Round the collecting drum of a wool carder, a plywood tube 248 mm across with a wall at least 13 thick, runs a wire-set cloth 100 wide with a 3 mm rubber and cotton backing, whose two ends meet with a gap of 0.5 mm. The wires leave a bare lane at least 26 mm wide along this joint, and the user slides a 5 mm steel spike down the lane to lift off the finished batt, with up to 30 N. What is wanted, 400 times a year, is a part that holds down both cloth ends and gives the spike a smooth path through greasy, sometimes damp wool.

Damp wool and a sliding steel point call for stainless steel. The strip is 304 sheet, 1.52 thick, cut flat, countersunk and tumbled so that no edge catches fibre. It is 100 long like the cloth, and 22 wide, which leaves at least 2 mm to the edge of the lane on each side.

Six 2.5 mm screws stand in two rows 13 apart, one row through each cloth end. Their 5 mm heads lie flush and leave 8 mm between the rows, enough for the 5 mm spike to run without touching them.

The strip stays flat on a round drum. At its edges the cloth falls away by 11²/(2 × 127) = 0.5 mm, so the screws draw the middle 0.6 into the soft backing, and the edges bed as well. The corners are rounded to 2 mm.

The part in FreeCAD (millimetres):

```python
"""Seam strip. It clamps the ends of the swift's cloth, and the awl slides on it."""

import FreeCAD as App
import Part
from FreeCAD import Vector

STRIP_SCREW = (2.5, 16)
CLEAR = {2.5: 3, 3: 3.4, 3.5: 4, 4: 4.5}
CLOTH_W = 100
STRIP_W = 22
STRIP_T = 1.52
STRIP_R = 2
STRIP_SCREWS = [(x, y) for x in (-6.5, 6.5) for y in (-40, 0, 40)]  # a row through each end of the cloth, beside the awl's path


strip = Part.makeBox(STRIP_W, CLOTH_W, STRIP_T, Vector(-STRIP_W / 2, -CLOTH_W / 2, 0))
corners = [e for e in strip.Edges if e.BoundBox.ZLength > STRIP_T / 2]
strip = strip.makeFillet(STRIP_R, corners)

hole_r = CLEAR[STRIP_SCREW[0]] / 2
head_r = STRIP_SCREW[0]
for x, y in STRIP_SCREWS:
    strip = strip.cut(Part.makeCylinder(hole_r, STRIP_T + 2, Vector(x, y, -1)))
    # 90 degree countersink, as deep as its radius
    strip = strip.cut(Part.makeCone(0, head_r, head_r, Vector(x, y, STRIP_T - head_r)))

result = strip
Part.show(result)
```
